A camera tripod's ball head is loaded from below and then needs closing. The closing piece is also what the head turns on when it pans.

Heights are from the underside of the head's base. The body has a 33 x 1 thread from 15 to 21 mm, ending at a shoulder with a 31.6 mm bore. The fixed base comes up inside with a 23 mm drum, whose top is at 15 mm, and a 7.92 mm post to 21.1 mm, capped by a 10 mm washer. The base has two 3 mm through holes, 8 mm either side of the axis, for a spanner.

On your upper face, at 21 mm, two bronze wedges slide between 7 and 14 mm from the axis and press down with 480 N in all. Dust gets in. We make 50,000 heads a year.

This piece is a thread, a thrust bearing and a slideway at once. I turn it from C360 brass, which cuts cleanly and runs well against the base and under the wedges.

It is a disc 33 mm in diameter and 6 mm thick, threaded over its whole edge and screwed up to the body's shoulder. That puts the upper face at 21 mm, flat and square for the wedges. The lower face runs on the drum.

The bore is 8 mm, so the post turns in it with 0.08 mm of play. The post stands 0.1 mm higher than the disc, so the washer clamps on the post and the head stays free to pan.

Two 3 mm holes go right through, 8 mm either side of the axis. They line up with those in the base, so a pin spanner can tighten the disc with the base already in place. The upper edge is bevelled 0.4 mm to start the thread.

CAD program (OpenSCAD, mm):

```openscad
// Head floor.

$fn = 96;

FLOOR_D = 33;
FLOOR_LOW = 15;
FLOOR_TOP = 21;
POST_D = 8;
SPANNER_R = 8;

SPANNER_D = 3;
CHAMFER = 0.4;
eps = 0.01;

module floor_disc() {
    rotate_extrude()
        polygon([
            [0, FLOOR_LOW],
            [FLOOR_D / 2, FLOOR_LOW],
            [FLOOR_D / 2, FLOOR_TOP - CHAMFER],
            [FLOOR_D / 2 - CHAMFER, FLOOR_TOP],
            [0, FLOOR_TOP]
        ]);
}

module hole(d) {
    translate([0, 0, FLOOR_LOW - eps])
        cylinder(d = d, h = FLOOR_TOP - FLOOR_LOW + 2 * eps);
}

difference() {
    floor_disc();
    hole(POST_D);
    for (y = [-SPANNER_R, SPANNER_R])
        translate([0, y, 0])
            hole(SPANNER_D);
}
```
